The gear loader of a hobbing machine is a ring that turns half a turn for each gear, round a fixed iron neck. Between its two bearings sits this sleeve, which spaces them and also passes four air lines from neck to ring. Heights are from the neck's shoulder.

- Neck: 150.04 mm across. Four air holes of 4 mm open at 28, 42, 56 and 70 mm, each at a different angle.
- Bearings: 150 x 176 x 13 mm, at 0 to 13 and 92 to 105 mm. Their inner rings reach 168.2 mm diameter, and the outer rings start at 168.3 mm.
- Ring: bore 170 mm. It takes the air at the same four heights, in every position.
- Air at 6 bar; no line may leak into the next.
- The ring turns at 180° a second.
- The hall is dusty.
- Quantity: 60 a year.

Two things meet here: a fixed distance between bearings, and four air joints that must work at any angle. One bronze sleeve does both. It is turned from cast tube and ground to 79 mm length.

Its bore of 149.94 mm is 0.1 mm smaller than the neck. Shrunk on, it seals the lines from each other without rings on that side. Heating by 100 K opens it by 18e-6 x 150 x 100 = 0.27 mm, enough to slip it on.

At each air hole a groove, 5 x 2 mm, runs round inside and another outside, joined by a 4 mm hole. So neither the neck's holes nor the ring's need to line up with the sleeve's.

Five outer grooves for 3 mm O-rings separate the lines. They are 4 mm wide, and their floor of 164.8 mm squeezes the cord by 0.4 mm.

The body is 169.84 mm across and runs clear of the ring; bronze tolerates a touch. Both ends step down to 162 mm, so they press only on the inner rings.

CAD program (FreeCAD, mm):

```python
"""Loader spacer. Also the loader's rotary joint: it is shrunk on the neck, and between each two O-rings a pair of grooves passes one air line on.

Here z counts from the machine's floor: the neck's shoulder lies at z = 1230."""

import FreeCAD as App
import Part
from FreeCAD import Vector

LEFT = Vector(-1, 0, 0)


def span(half, middle=0):
    return middle - half, middle + half


def mid(pair):
    return (pair[0] + pair[1]) / 2


def row(first, last, count):
    return [first + (last - first) * k / (count - 1) for k in range(count)]


def make_sleeve(inside, outside, start, end):
    """A plain ring between two heights; it is cut away to make a groove."""
    base = Vector(0, 0, start)
    return Part.makeCylinder(outside / 2, end - start, base).cut(Part.makeCylinder(inside / 2, end - start, base))


NECK = 162
LOADER_BEARING, LOADER_BEARINGS_AT = (150, 176, 13), (1230, 1322)
LOADER_SEALS, LOADER_SEAL, LOADER_BORE = row(1251, 1307, 5), (164, 3), 170  # O-rings
LOADER_CHANNELS = [mid(zs) for zs in zip(LOADER_SEALS, LOADER_SEALS[1:])]  # air for the lifts up and down, and for each gripper
SPACER_DRILLINGS = [Part.makeCylinder(4 / 2, 12, Vector(LOADER_BORE / 2, 0, z), LEFT) for z in LOADER_CHANNELS]

low, top, inside, outside = LOADER_BEARINGS_AT[0] + LOADER_BEARING[2], LOADER_BEARINGS_AT[1], LOADER_BEARING[0] - 0.06, LOADER_BORE - 0.16

spacer = Part.makeCylinder(NECK / 2, top - low, Vector(0, 0, low))
spacer = spacer.fuse(Part.makeCylinder(outside / 2, top - low - 6, Vector(0, 0, low + 3))).removeSplitter()
spacer = spacer.cut(Part.makeCylinder(inside / 2, top - low, Vector(0, 0, low)))

# a chamfer on each outside corner, not in the two corners where the necks meet the shoulders
corners = []
for e in spacer.Edges:
    if type(e.Curve) is Part.Circle:
        at_shoulder = low + 1 < e.Curve.Center.z < top - 1
        if not (at_shoulder and abs(e.Curve.Radius - NECK / 2) < 0.01):
            corners.append(e)
spacer = spacer.makeChamfer(0.5, corners)

for z in LOADER_CHANNELS:
    for d in (inside, outside):
        spacer = spacer.cut(make_sleeve(d - 4, d + 4, *span(2.5, z)))
for z in LOADER_SEALS:  # squeezed by 0.4
    spacer = spacer.cut(make_sleeve(LOADER_SEAL[0] + 0.8, outside + 2, *span(2, z)))
for drilling in SPACER_DRILLINGS:
    spacer = spacer.cut(drilling)

result = spacer
Part.show(result)
```
